Design the lid of a small servo's gearbox, which also holds the upper ends of its three gear axes. Heights are from the body's bottom face and x from the output axis: the lid meets the middle case at z 28 (outline 39.6 × 19.6 mm about x 10), is centred by that case's lips, which stand 0.6 mm high and 1.25 mm inside the outline, and a bracket arm passes at z 42.2. It carries a 6 × 10 × 3 bearing from z 38.2 on the output axis (135 N sideways) and two 4 × 1.8 mm brass bushes at x 11 (200 N) and x 20, their lower faces at z 37.9, lets the 6 mm output shaft out through its top, clears a 16.7 mm wheel on the output axis and gears up to z 37.7, takes four 2 mm screws with 3.2 mm heads at x −7.5 and 27.5, y ±7.5, and offers holes for 2 mm bracket screws at x 20, y ±7 and x 27, y 0; 100,000 a year, used indoors.

The 16.7 mm wheel decides the side walls: at 1.2 mm thick they leave it about 0.2 mm. Glass-filled nylon is stiff enough at that thickness, and injection moulding forms the chamber, bearing seat and screw holes with one core.

The bearing ends at z 41.2, above the 40.5 mm top face, so a round boss 1.5 mm high covers it and stays under the bracket arm. The seat is 9.96 mm for a press fit, with a relief so that its floor touches only the outer ring.

Both bushes are moulded in. Their bosses are joined to the seat and the walls by 0.8 mm ribs, which spread the 200 N from the middle axis.

The four corners step down to z 38.5, with the screw seats at 38.1, so the heads stay below the top face. The bracket holes are 1.7 mm across and 4.5 mm deep, in bosses run into the nearest wall.

CAD program (FreeCAD, mm):

```python
"""Top cover."""

import math
import FreeCAD as App
import Part
from FreeCAD import Vector

CASE_L, CASE_W, CASE_H = 40, 20, 40.5
CASE_X = 10  # middle of the case
CORNER_R = 1.5
LOWER_SEAM, UPPER_SEAM = 11, 28
DRAFT = 0.6  # degrees; the case is widest at the lower seam
BEVEL_H, BEVEL_ANGLE, BEVEL_BLEND = 1.4, 30, 2
BOSS_D, BOSS_H, BOSS_TAPER, BOSS_BLEND, BOSS_ROOT_R = 13, 1.5, 15, 0.6, 0.4
STEP_R, STEP_Z = 2.3, 38.5  # the top cover's stepped corners
SCREW_X, SCREW_Y = (-7.5, 27.5), 7.5
SCREWS = [(x, side * SCREW_Y) for x in SCREW_X for side in (-1, 1)]
SCREW_HEAD_D = 3.2
SCREW_SEAT_Z, SCREW_HOLE_D = 38.1, 2.2
PILOT_D = 1.7  # for 2 mm thread-forming screws
TOP_MOUNTS = [(20, -7), (20, 7), (27, 0)]  # bracket holes, 14 x 7
MOUNT_DEPTH, MOUNT_BOSS_D = 4.5, 3.6
TOP_WALL = 1.2
FLOOR = 1.5
SKIN = 0.8
TOP_POST_R = 2
LEAD_IN, INSIDE_R = 0.3, 0.4
CEILING = CASE_H - FLOOR
CENTRE_X, CENTRES = 11, 9  # from the output to the centre pin, and on to the motor and the second gear
MOTOR_X = CENTRE_X + CENTRES
EDGE = 0.1
TOP_BUSH_Z = 37.9
BUSH_D = 4
BUSH_L = 1.8
BUSH_BOSS_D = 6
BUSH_PROUD = 0.3
COVER_BUSHES = [Vector(x, 0, TOP_BUSH_Z) for x in (CENTRE_X, MOTOR_X)]
UPPER_BEARING = (6, 10, 3)
UPPER_BEARING_Z = TOP_BUSH_Z + BUSH_PROUD
RING_LAND = 0.7
SEAT_PRESS = 0.04
SEAT_RING_D, SHAFT_HOLE_D = 12.2, 6.4


def drafted(radius, depth):
    """A hole's radius at its mouth."""
    return radius + depth * math.tan(math.radians(DRAFT))


def rectangle(x, y, half_l, half_w):
    """A rectangle's corner points, anticlockwise."""
    return [(x - half_l, y - half_w), (x + half_l, y - half_w), (x + half_l, y + half_w), (x - half_l, y + half_w)]


def rounded(points, radius, z):
    """The wire at height z that runs round the points at that radius."""
    count = len(points)
    headings = []
    for i in range(count):
        (x1, y1), (x2, y2) = points[i], points[(i + 1) % count]
        headings.append(math.degrees(math.atan2(y2 - y1, x2 - x1)))
    arcs = []
    for i, (x, y) in enumerate(points):
        start = headings[i - 1] - 90
        turn = (headings[i] - headings[i - 1]) % 360
        arcs.append(Part.makeCircle(radius, Vector(x, y, z), Vector(0, 0, 1), start, start + turn))
    edges = []
    for i, arc in enumerate(arcs):
        following = arcs[(i + 1) % count]
        edges += [arc, Part.makeLine(arc.Vertexes[-1].Point, following.Vertexes[0].Point)]
    return Part.Wire(edges)


def prism(points, radius, z, height, taper=DRAFT):
    """A rounded block from height z, up or down, narrowing as it goes."""
    end_radius = radius - abs(height) * math.tan(math.radians(taper))
    return Part.makeLoft([rounded(points, radius, z), rounded(points, end_radius, z + height)], True, True)


def outline(z, inset=0):
    """The corner centres and corner radius of the case's outline at height z, or of a line that far inside it."""
    lean = abs(z - LOWER_SEAM) * math.tan(math.radians(DRAFT))
    radius = max(CORNER_R - lean - inset, 0.3)
    back = lean + inset + radius
    return rectangle(CASE_X, 0, CASE_L / 2 - back, CASE_W / 2 - back), radius


def corners(z, radius, height):
    """The case's four corners, each rounded to that radius about its screw."""
    side = 12
    half = side / 2 - radius
    return [
        prism(rectangle(x + math.copysign(half, x - CASE_X), y + math.copysign(half, y), half, half), radius, z, height)
        for x, y in SCREWS
    ]


def wall_bosses(z, places, height):
    """Screw bosses, each run into the nearest wall."""
    bosses = []
    for x, y in places:
        end = (x, y + math.copysign(2, y)) if y else (x + 2, y)
        bosses.append(prism([(x, y), end], MOUNT_BOSS_D / 2, z, height))
    return bosses


def level_edges(shape, z):
    """The edges centred at height z."""
    return [edge for edge in shape.Edges if abs(edge.CenterOfMass.z - z) < 0.01]


def circles(shape, z, d):
    """The round edges of about that diameter at height z."""
    return [edge for edge in level_edges(shape, z) if isinstance(edge.Curve, Part.Circle) and abs(2 * edge.Curve.Radius - d) < 0.1]


def cover_body(seam, face):
    """The cover's solid outside, from its seam to its bevelled end face, with the boss on the output axis."""
    crease = face - BEVEL_H
    points, radius = outline(seam)
    crease_radius = radius - (crease - seam) * math.tan(math.radians(DRAFT))
    body = prism(points, radius, seam, crease - seam)
    body = body.fuse(prism(points, crease_radius, crease, BEVEL_H, BEVEL_ANGLE)).removeSplitter()
    # the steps take away the bevel's corners, leaving four straight creases to blend
    body = body.cut(corners(face, STEP_R, STEP_Z - face)).removeSplitter()
    body = body.makeFillet(BEVEL_BLEND, level_edges(body, crease))
    boss_top_r = BOSS_D / 2 - BOSS_H * math.tan(math.radians(BOSS_TAPER))
    boss = Part.makeCone(BOSS_D / 2, boss_top_r, BOSS_H, Vector(0, 0, face))
    body = body.fuse(boss).removeSplitter()
    body = body.makeFillet(BOSS_BLEND, level_edges(body, face + BOSS_H))
    return body.makeFillet(BOSS_ROOT_R, circles(body, face, BOSS_D))


def bush_blank():
    blank = Part.makeCylinder(BUSH_D / 2, BUSH_L)
    return blank.makeChamfer(EDGE, [edge for edge in blank.Edges if isinstance(edge.Curve, Part.Circle)])


def top_cover_room():
    """The gear chamber, with the bearing seat and the screw holes: all."""
    seat_r, seat_h = (UPPER_BEARING[1] - SEAT_PRESS) / 2, UPPER_BEARING[2]
    seat_top = UPPER_BEARING_Z + seat_h

    points, radius = outline(UPPER_SEAM, TOP_WALL)
    room = prism(points, radius, UPPER_SEAM, CEILING - UPPER_SEAM)
    room = room.cut(corners(CEILING, TOP_POST_R + 0.12, UPPER_SEAM - CEILING)).removeSplitter()

    # the ceiling's edges, and the upright ones where the posts meet the walls
    inside = level_edges(room, CEILING)
    for edge in room.Edges:
        c = edge.CenterOfMass
        if UPPER_SEAM + 1 < c.z < CEILING - 1:
            if abs(c.x - CASE_X) > SCREW_X[1] - CASE_X + 0.5 or abs(c.y) > SCREW_Y + 0.5:
                inside.append(edge)
    room = room.makeFillet(INSIDE_R, inside)

    room = room.cut(corners(CEILING, STEP_R + 0.9, STEP_Z - TOP_WALL - CEILING))
    room = room.cut(wall_bosses(CEILING, TOP_MOUNTS, FLOOR - MOUNT_DEPTH - SKIN))

    # seat and bush bosses, tied to each other and the walls by ribs
    rib_h = CEILING - UPPER_BEARING_Z
    ribs = Part.makeCylinder(SEAT_RING_D / 2, rib_h, Vector(0, 0, UPPER_BEARING_Z)).multiFuse([
        Part.makeCylinder(BUSH_BOSS_D / 2, rib_h, Vector(CENTRE_X, 0, UPPER_BEARING_Z)),
        Part.makeCylinder(BUSH_BOSS_D / 2, rib_h, Vector(MOTOR_X, 0, UPPER_BEARING_Z)),
        Part.makeBox(SKIN, CASE_W, rib_h, Vector(CENTRE_X - SKIN / 2, -CASE_W / 2, UPPER_BEARING_Z)),
        Part.makeBox(2 * CENTRES, SKIN, rib_h, Vector(CENTRE_X - CENTRES, -SKIN / 2, UPPER_BEARING_Z)),
    ]).removeSplitter()
    room = room.cut(ribs).removeSplitter()

    # bearing seat with its lead-in, ring land and shaft hole
    profile = [
        (0, UPPER_BEARING_Z),
        (seat_r + LEAD_IN, UPPER_BEARING_Z),
        (seat_r, UPPER_BEARING_Z + LEAD_IN),
        (seat_r, seat_top),
        (seat_r - RING_LAND, seat_top),
        (seat_r - RING_LAND, seat_top + 0.1),
        (SHAFT_HOLE_D / 2, seat_top + 0.1),
        (SHAFT_HOLE_D / 2, CASE_H + BOSS_H),
        (0, CASE_H + BOSS_H),
        (0, UPPER_BEARING_Z),
    ]
    seat = Part.Face(Part.makePolygon([Vector(r, 0, z) for r, z in profile]))
    seat = seat.revolve(Vector(0, 0, 0), Vector(0, 0, 1), 360)

    screw_h = SCREW_SEAT_Z - UPPER_SEAM
    screw_holes = [
        Part.makeCone(drafted(SCREW_HOLE_D / 2, screw_h), SCREW_HOLE_D / 2, screw_h, Vector(x, y, UPPER_SEAM))
        for x, y in SCREWS
    ]
    return room.multiFuse([seat] + screw_holes).removeSplitter()


def make_top_cover():
    cover = cover_body(UPPER_SEAM, CASE_H)
    cover = cover.cut(top_cover_room())
    cover = cover.cut([bush_blank().translated(place) for place in COVER_BUSHES])
    cover = cover.cut([
        Part.makeCylinder(SCREW_HEAD_D / 2 + 0.05, STEP_Z - SCREW_SEAT_Z, Vector(x, y, SCREW_SEAT_Z))
        for x, y in SCREWS
    ])
    cover = cover.cut([
        Part.makeCylinder(PILOT_D / 2, MOUNT_DEPTH, Vector(x, y, CASE_H - MOUNT_DEPTH))
        for x, y in TOP_MOUNTS
    ])
    return cover.removeSplitter()


result = make_top_cover()
Part.show(result)
```
